A conveyor's drive roller is a steel tube with a shaft end at each side. Design that shaft end; 800 are needed a year.

Measured outward from the shoulder that locates the sprockets:
- Inside the tube it is welded into two discs, each 8 mm thick with a bore of 30.2 mm, at -15 to -7 mm and -129 to -121 mm.
- One or two sprockets, bore 25 mm, each 22 mm long, with keyways for an 8 x 7 mm parallel key. Their bores are chamfered 1.2 mm.
- A bearing insert with a 20 mm bore, centred at 97 mm, occupies 78.7 to 109.7 mm.
- Worst case: chains pull with 700 N at 18.5 mm and 1000 N at 40.5 mm, with 50 N m on the outer sprocket.
- The shaft turns under this load, at up to 40 rpm.

The diameters step down outward, 30, 25 and 20 mm, so discs, sprockets and bearing each slide on from their own side. I turn the stub from S235 bar, because it must weld to the discs without preheating. It is 248 mm long, 130 mm of that behind the shoulder, which reaches through both discs.

The bearing carries at most 1700 N. The weakest section is the key seat, where 111 N m over 1250 mm³ gives 89 MPa; at the 20 mm step it is 41 N m, or 52 MPa. Fatigue life at this peak load is to be tested. Since the load rotates, each shoulder has a 1 mm fillet, which fits inside the sprocket's chamfer.

One key seat, 8 mm wide, 4 mm deep and 40 mm long, starts 4 mm out and serves both sprockets. At 50 N m the key takes 4 kN; 18 mm of straight key under the outer sprocket, bearing on 3.3 mm of the seat's side, gives about 67 MPa.

Both seats are 0.02 mm under size to slide on. They are masked when the roller is painted.

The model, in FreeCAD:

```python
"""Roller stub."""

import FreeCAD as App
import Part
from FreeCAD import Vector

LEAD_IN = 0.5
STUB_ROOT_D, STUB_D, JOURNAL_D, STUB_BLEND = 30, 25, 20, 1
STUB_IN = 130
STUB_STEP = 73
STUB_OUT = 118
STUB_FIT, JOURNAL_FIT = STUB_D - 0.02, JOURNAL_D - 0.02  # they slide into the sprockets and bearing inserts
KEYS, KEY_L, KEY_START = {25: (8, 7, 4), 20: (6, 6, 3.5)}, 40, 4  # DIN 6885 A, by the shaft: width, height, depth in the shaft


def round_edge(part, radius, z):
    """The round edge of this radius at this height."""
    return [e for e in part.Edges if isinstance(e.Curve, Part.Circle) and abs(e.Curve.Radius - radius) < 1e-3 and abs(e.Curve.Center.z - z) < 1e-3]


def lead_in(part, radius, z):
    return part.makeChamfer(LEAD_IN, round_edge(part, radius, z))


key, _, sunk = KEYS[STUB_D]
root = Part.makeCylinder(STUB_ROOT_D / 2, STUB_IN, Vector(0, 0, -STUB_IN))
stub = Part.makeCylinder(STUB_FIT / 2, STUB_STEP)
journal = Part.makeCylinder(JOURNAL_FIT / 2, STUB_OUT - STUB_STEP, Vector(0, 0, STUB_STEP))
part = root.multiFuse([stub, journal]).removeSplitter()
for d, z in ((STUB_FIT, 0), (JOURNAL_FIT, STUB_STEP)):
    part = part.makeFillet(STUB_BLEND, round_edge(part, d / 2, z))
for d, z in ((STUB_ROOT_D, -STUB_IN), (STUB_FIT, STUB_STEP), (JOURNAL_FIT, STUB_OUT)):
    part = lead_in(part, d / 2, z)

x, r = STUB_D / 2, key / 2
low, high = KEY_START + r, KEY_START + KEY_L - r
slot = Part.Wire([
    Part.LineSegment(Vector(x, r, low), Vector(x, r, high)).toShape(),
    Part.Arc(Vector(x, r, high), Vector(x, 0, high + r), Vector(x, -r, high)).toShape(),
    Part.LineSegment(Vector(x, -r, high), Vector(x, -r, low)).toShape(),
    Part.Arc(Vector(x, -r, low), Vector(x, 0, low - r), Vector(x, r, low)).toShape(),
])
part = part.cut(Part.Face(slot).extrude(Vector(-sunk, 0, 0)))

result = part
Part.show(result)
```
